Between the two end cones of a tumbling powder vessel goes a drum section. Datum is the vessel's middle, on the horizontal turning axis. The cones' rims are 252 mm in inside radius and stand 140 mm to either side. A charging neck, 254 mm inside, rises from the top. A hopper takes over at the bottom and meets the drum tangentially, 51.7° either side of straight down. Stirrer blades sweep to 233 mm radius. The vessel holds up to 50 kg of food or drug powder at 0.1 bar at most, and the whole vessel with its batch weighs about 1,500 N, hung from bearings 590 mm either side. The inside must be smooth and wipe clean. One for each mixer, 60 a year.

Stress doesn't size this piece. Even the full 1,500 N at mid-span between the bearings gives 440 Nm, only a few MPa even beside the neck's opening. Welding, grinding and knocks do, so I take 3.04 mm stainless 304, which can be ground flush and polished at its seams.

It is an open hoop, not a full ring: 256.5° of arc, leaving the bottom free for the hopper. That saves cutting out a large opening afterwards. It also needs no seam of its own, since both ends finish at the hopper's welds. The length is 279.8 mm, which leaves 0.1 mm at each cone.

The blank is laser cut with the neck's 254 mm opening already developed in the flat, but the piece inside it stays in on short tabs all round while the blank is rolled. Only 12.9 mm of sheet lies between the opening and each cone's edge, and with the piece gone these strips would kink in the rolls. After rolling, the tabs are cut and ground off. The radius is over 80 thicknesses, so it rolls easily. The 252 mm inside radius leaves 19 mm outside the blades.

The part in FreeCAD (millimetres):

```python
"""Band."""

import math
import FreeCAD as App
import Part
from FreeCAD import Vector

SEAM = 0.1
WALL = 3.04
DRUM_R = 252
BAND_X = 140
OUTLET_R, HOPPER_Z = 48.7, 345
HOPPER_SWEEP = math.degrees(math.atan2(OUTLET_R, HOPPER_Z) + math.acos(DRUM_R / math.hypot(OUTLET_R, HOPPER_Z)))
BAND_SWEEP = 360 - 2 * HOPPER_SWEEP - 2 * math.degrees(SEAM / DRUM_R)
NECK_R = 127
NECK_POINTS = 72

x = BAND_X - SEAM
profile = Part.Face(Part.makePolygon([
    Vector(-x, 0, DRUM_R),
    Vector(x, 0, DRUM_R),
    Vector(x, 0, DRUM_R + WALL),
    Vector(-x, 0, DRUM_R + WALL),
    Vector(-x, 0, DRUM_R),
]))
skin = profile.revolve(Vector(0, 0, 0), Vector(1, 0, 0), BAND_SWEEP)
skin = skin.rotated(Vector(0, 0, 0), Vector(1, 0, 0), -BAND_SWEEP / 2)


def neck_section(z):
    """Section at height z of the neck opening, whose wall runs radially to the drum axis."""
    points = []
    for i in range(NECK_POINTS):
        a = 2 * math.pi * i / NECK_POINTS
        tilt = math.asin(NECK_R * math.sin(a) / (DRUM_R + WALL))
        points.append(Vector(NECK_R * math.cos(a), z * math.tan(tilt), z))
    curve = Part.BSplineCurve()
    # equal parameters keep the ruling lines of the loft radial
    curve.interpolate(
        Points=points,
        PeriodicFlag=True,
        Parameters=[i / NECK_POINTS for i in range(NECK_POINTS + 1)],
    )
    return Part.Wire([curve.toShape()])


neck = Part.makeLoft([neck_section(0.8 * DRUM_R), neck_section(1.2 * DRUM_R)], True, True)
band = skin.cut(neck)

result = band
Part.show(result)
```
